- Lets two M4 bolts hold a drone's arm tube to its hub from outside, where no spanner can reach inside the tube.
- Tube: octagonal, 30.6 mm across its inner flats. The usable width of the upper inner flat is 11 mm.
- Bolts: 34 mm apart, square to that flat on its centre line, through 4.5 mm holes. Their tips reach 6 mm below the flat.
- Each bolt is tightened to about 1,500 N; the arm's proof load asks up to 1,210 N of one.
- Motor leads pass below and need 20 mm of the bore's height. They must not chafe.
- Damp air. 18,000 a year, six per drone.

The tube's thin wall can't hold a thread, so the thread needs a thicker piece behind it. A bar sawn from flat stock and tapped in a jig does this with no special tool.

Its 10 mm width nearly fills the 11 mm flat. The bolts' pull therefore reaches the flat's corners, where the tube is stiff, instead of dishing its middle. The 6 mm thickness gives each M4 bolt 1.5 diameters of thread, which its tip just fills, and leaves more than 24 mm of height for the leads.

The bar is 58 mm long and runs 12 mm past each hole, which spreads the load along the tube and gives room for adhesive. Bonding holds it in line before the bolts go in. Tumbling takes off every edge that could rub a lead, and anodising protects it from damp.

The model, in OpenSCAD:

```openscad
// Root bar. Takes the root bolts' threads and spreads their pull to the corners
// of the inner tube's upper flat. It is bonded there with epoxy, on two pins
// through the holes. x runs along the arm from the hub's centre; z = 0 is the
// middle of the bar's thickness, 3 mm below the flat

$fn = 96;

root_bolts = [92, 126];
root_bar_w = 10;
root_bar_t = 6;
root_bar_from = 80;
root_bar_to = 138;
eps = 0.01;

difference() {
    translate([root_bar_from, -root_bar_w / 2, -root_bar_t / 2])
        cube([root_bar_to - root_bar_from, root_bar_w, root_bar_t]);
    for (r = root_bolts)
        translate([r, 0, 0])
            cylinder(r = 2, h = root_bar_t + 2 * eps, center = true); // M4
}
```
